- Paint hoses enter a robot's forearm from above. This piece covers the opening and guides them in.
- The opening is 150 × 64 mm with 14 mm corners. All positions are from its middle.
- The flat land round it measures 196 × 110 mm with 29 mm corners.
- Six M5 threads: at 0 and ±70 mm along, ±42 mm across.
- Two hose entries are wanted, each closed by a stock rubber plug for a 25 mm hole until it is used. A plug's rim is 32 mm across.
- A snagged hose may pull with 200 N.
- No pressure inside, and no seal is needed.
- Wet paint, thinner and scraping during cleaning.
- Supply 600 a year.

Scraping and thinner would soon strip a painted plate, so this one is bare 304 stainless. It is flat and has only round holes, so it is laser-cut. The laser leaves sharp edges, which could chafe through a paint hose or cut a hand that cleans the plate. So all edges, the holes' too, are broken by 0.3 mm after cutting, and each hose goes in through a rubber grommet for a 25 mm hole, in its plug's place.

A snagged hose sets the thickness. Across the 84 mm between screw rows I count a 60 mm strip, less the 25 mm hole. A pull of 200 N puts 80 MPa in 3 mm sheet. In 2 mm sheet it would be 180 MPa, too close to the 210 at which 304 yields.

The two 25 mm holes lie 36 mm either side of the middle. The plugs' rims then stay 40 mm apart and 23 mm inside the ends of the opening, so a hose drops straight through.

The outline is 190 × 104 mm with 26 mm corners, 3 mm inside the land all round. Six 5.5 mm holes take the screws.

The model, in FreeCAD:

```python
"""Hose plate."""

import FreeCAD as App
import Part
from FreeCAD import Vector

CLEAR = {3: 3.4, 4: 4.5, 5: 5.5, 6: 6.6, 8: 9, 10: 11, 12: 13.5, 16: 17.5}  # ISO 273

# where paint hoses enter the forearm
w, h, r, t = 190, 104, 26, 3
edge = 0.3
plugs = [(-36, 0), (36, 0)]
plug = 25
screws = [(x, y) for x in (-70, 0, 70) for y in (-42, 42)]


def flat(outline, t, holes=()):
    """A sheet on z = 0; holes: (diameter, places)."""
    sheet = outline.extrude(Vector(0, 0, t))
    for d, places in holes:
        sheet = sheet.cut([Part.makeCylinder(d / 2, t, Vector(x, y, 0)) for x, y in places])
    return sheet


def rounded_outline(w, h, r):
    x, y = w / 2, h / 2
    up = Vector(0, 0, 1)
    return Part.Face(Part.Wire([
        Part.makeLine(Vector(-x + r, -y, 0), Vector(x - r, -y, 0)),
        Part.makeCircle(r, Vector(x - r, -y + r, 0), up, 270, 360),
        Part.makeLine(Vector(x, -y + r, 0), Vector(x, y - r, 0)),
        Part.makeCircle(r, Vector(x - r, y - r, 0), up, 0, 90),
        Part.makeLine(Vector(x - r, y, 0), Vector(-x + r, y, 0)),
        Part.makeCircle(r, Vector(-x + r, y - r, 0), up, 90, 180),
        Part.makeLine(Vector(-x, y - r, 0), Vector(-x, -y + r, 0)),
        Part.makeCircle(r, Vector(-x + r, -y + r, 0), up, 180, 270),
    ]))


p = flat(rounded_outline(w, h, r), t, [(CLEAR[5], screws), (plug, plugs)])
rims = [e for e in p.Edges if abs(e.CenterOfMass.z) < 1e-4 or abs(e.CenterOfMass.z - t) < 1e-4]
p = p.makeChamfer(edge, rims)  # both faces, holes too: no sharp edge for hose or hand

result = p
Part.show(result)
```
